Two identical switchgear poles stand side by side and need joining without tools or screws. Design the piece that does it; three are used per product, 150,000 a year.

Measure from the joint face between the poles; both sides are alike. Each pole has a pocket 4.8 x 2 mm that runs through to a back edge 5.5 mm from the joint. Its mouth is 8.1 x 2.8 mm and 1.1 mm deep, then tapers from 6.4 mm long to 4.8 mm by a depth of 2.5 mm. Behind the back edge the housing is hollow, but a moving part passes 8.1 mm from the joint.

Each pole is also held by the rail, so the joint mainly has to carry one pole and its fuse, about 0.25 kg, during handling. It sits near live parts indoors and must not conduct or feed a flame.

A double-ended snap does this with one flat piece. In flame-retardant PA6 it insulates and bends enough, and a mould parted along its middle needs no slide.

The piece is 1.8 mm thick for the 2 mm pocket. A 2 mm web sits in the two mouths and stops it sliding through. From the web, two arms reach each way, 0.9 mm thick with 2.8 mm between them, so they can close as they enter.

Each barb stands 0.55 mm out and must move 0.45 mm to pass the pocket: 1.5 x 0.9 x 0.45 / 4.6² = 2.9% strain, once. That leaves out the corner at the root. The arms close inward, which stretches their outer faces, and a sharp corner with the web there can about double the strain, to some 6%, while dry flame-retardant PA6 yields near 4%. So these four outer corners have a 0.4 mm radius like the inner ones. At 0.44 of the arm's thickness it raises the strain only about 1.2 times: 2.9 x 1.2 = 3.5%. The pocket's taper leaves room for it. The barb catches 5.6 mm from the joint, which leaves 0.1 mm of play behind the edge. The tips end at 7.1 mm, 1 mm short of the moving part.

CAD program (FreeCAD, mm):

```python
"""Pole connector. Its barbs catch behind the pockets of two poles."""

import math

import FreeCAD as App
import Part
from FreeCAD import Vector

POLE = 35
PLAY = 0.1
SIDE = POLE / 2
POCKET_L = 4.8
POCKET_W = 2
POCKET_IN = 12

y, reach = POCKET_L / 2 - PLAY, SIDE - POCKET_IN + PLAY
half_t = POCKET_W / 2 - PLAY
r = 0.4

# One quarter of the outline, with both corners at the arm's root rounded
points = [
    (1, y - 0.9 - r),
    (1, 0),
    (0, 0),
    (0, 3.3),
    (1, 3.3),
    (1, y + r),
    (1 + r, y),
    (reach, y),
    (reach, y + 0.55),
    (reach + 0.3, y + 0.55),
    (reach + 1.5, y - 0.2),
    (reach + 1.5, y - 0.9),
    (1 + r, y - 0.9),
]
points = [Vector(u, v, -half_t) for u, v in points]
k = r * (1 - math.sqrt(0.5))
outer = Part.Arc(points[5], Vector(1 + k, y + k, -half_t), points[6])  # stretched as the arm closes
inner = Part.Arc(points[-1], Vector(1 + k, y - 0.9 - k, -half_t), points[0])
web, arm = Part.makePolygon(points[:6]), Part.makePolygon(points[6:])
outline = Part.Wire(web.Edges + [outer.toShape()] + arm.Edges + [inner.toShape()])

quarter = Part.Face(outline).extrude(Vector(0, 0, 2 * half_t))
half = quarter.fuse(quarter.mirror(Vector(0, 0, 0), Vector(1, 0, 0)))
connector = half.fuse(half.mirror(Vector(0, 0, 0), Vector(0, 1, 0))).removeSplitter()

result = connector
Part.show(result)
```
